Cables and air tubes enter a robot's forearm through a window in its roof. One plate must close the window and carry all the connections.

Datum: middle of the window, x along the arm.

- Window: 96 mm along x, 66 mm across.
- M4 threads in the roof at x = -48 and 50, y = ±38.
- Neighbouring covers stand at x = -75 and 67; the roof is flat over 93 mm of its width, 46.5 mm to each side.
- Conduit fitting at x = -26, y = 0: M32 stub 12 mm long, 5 mm locknut, 42 mm over its corners.
- One 25-pole socket: opening 42 by 11.5 mm, two M3 studs at 47 mm pitch that reach 4 mm below its flange.
- Three air unions: M12 stubs 9 mm long, 4 mm locknuts, 17.3 mm over the corners.
- The conduit tugs at its fitting with every arm move.
- The plate is fitted out on the bench, then dropped in.
- Quantity: 1,000 a year.

The connectors' threads settle the thickness. A union has 9 mm of stub and a 4 mm nut, so the plate may be 5 mm at most; the socket's M3 studs want a few turns of thread. Steel of 3 mm serves both, with six pitches of M3, and is stiff against the conduit's tug. It is laser cut from DC01, tapped and zinc plated.

At 110 by 88 mm the plate overlaps the window by at least 6 mm and stays clear of both covers. Four 4.5 mm holes meet the roof's threads.

The conduit takes a 32.4 mm hole. The socket lies across the arm at x = 14, and the unions stand in a row at x = 36. Their pitch of 21 mm leaves 3.7 mm between nut corners. All locknuts lie inside the window, so the fitted plate drops straight in.

CAD program (build123d, mm):

```python
"""Harness plate. The middle of the window lies at x = 122, y = 0; z = 0 is the plate's underside, on the roof."""

from collections import namedtuple
from build123d import *

def top(z):
    return Plane.XY.offset(z)


def corners(x, y, centre=0):
    return [(centre + x, y), (centre - x, y), (centre - x, -y), (centre + x, -y)]


Holes = namedtuple("Holes", "face points d depth kind fine", defaults=["plain", 0])
Link = namedtuple("Link", "width height rear nose floor roof side crown screw_y")
Window = namedtuple("Window", "x length width r")
CENTRE = [(0, 0)]
PITCH = {3: 0.5, 4: 0.7, 5: 0.8, 6: 1, 7: 1, 8: 1.25, 10: 1.5, 12: 1, 15: 1, 17: 1, 32: 1.5}  # fine threads from M12 up
CLEAR = {3: 3.4, 4: 4.5, 5: 5.5, 6: 6.6, 8: 9, 10: 11, 12: 13.5, 32: 32.4}
RUN_OUT = 3  # pitches that a blind hole is drilled past its thread
OUTER_REACH = 300
FITTING_D = 32
PLATE_T = 3
UNION_HOLE_D = 12.5
DSUB_CUTOUT = (42, 11.5)
DSUB_PITCH = 47
OUTER = Link(width=108, height=68, rear=-76, nose=OUTER_REACH + 52, floor=13, roof=8, side=7, crown=200, screw_y=44.5)
PLATE, ARM_CONDUIT_X, ARM_DSUB_X = Window(123, 110, 88, 4), 96, 136
PLATE_BOLTS = Holes(top(OUTER.height), corners(49, 38, PLATE.x), 4, OUTER.roof, "tapped")
ARM_UNIONS = Holes(top(PLATE_T), [(158, y) for y in (21, 0, -21)], UNION_HOLE_D, PLATE_T)
ARM_DSUB_BOLTS = Holes(top(PLATE_T), [(ARM_DSUB_X, s * DSUB_PITCH / 2) for s in (-1, 1)], 3, PLATE_T, "tapped")


def rod(d, z0, z1, at=CENTRE, face=Plane.XY, mode=Mode.ADD):
    """Cylinders from z0 to z1 on a face of the part that is being built."""
    with Locations([face.location * Pos(x, y, (z0 + z1) / 2) for x, y in at]):
        Cylinder(d / 2, abs(z1 - z0), mode=mode)


def bore(d, z0, z1, at=CENTRE, face=Plane.XY):
    rod(d, z0, z1, at, face, Mode.SUBTRACT)


def block(xs, ys, zs, mode=Mode.ADD):
    with Locations(tuple(sum(span) / 2 for span in (xs, ys, zs))):
        Box(*(abs(b - a) for a, b in (xs, ys, zs)), mode=mode)


def about(width, middle=0):
    return middle - width / 2, middle + width / 2


def drill(*patterns):
    for holes in patterns:
        bore(holes.d, 0, -holes.depth, holes.points, holes.face)
        if holes.kind == "blind":
            bore(holes.d - PITCH[holes.d], 0, -holes.depth - RUN_OUT * PITCH[holes.d], holes.points, holes.face)


def rounded(window, face=Plane.XY, inset=0):
    with BuildSketch(face) as sketch:
        with Locations((window.x, 0)):
            RectangleRounded(window.length - 2 * inset, window.width - 2 * inset, window.r - inset)
    return sketch.sketch


with BuildPart() as part:
    extrude(rounded(PLATE), PLATE_T)
    bore(CLEAR[4], 0, PLATE_T, PLATE_BOLTS.points)
    bore(CLEAR[FITTING_D], 0, PLATE_T, [(ARM_CONDUIT_X, 0)])
    block(about(DSUB_CUTOUT[1], ARM_DSUB_X), about(DSUB_CUTOUT[0]), (0, PLATE_T), Mode.SUBTRACT)
    drill(ARM_UNIONS, ARM_DSUB_BOLTS)

result = part.part
```
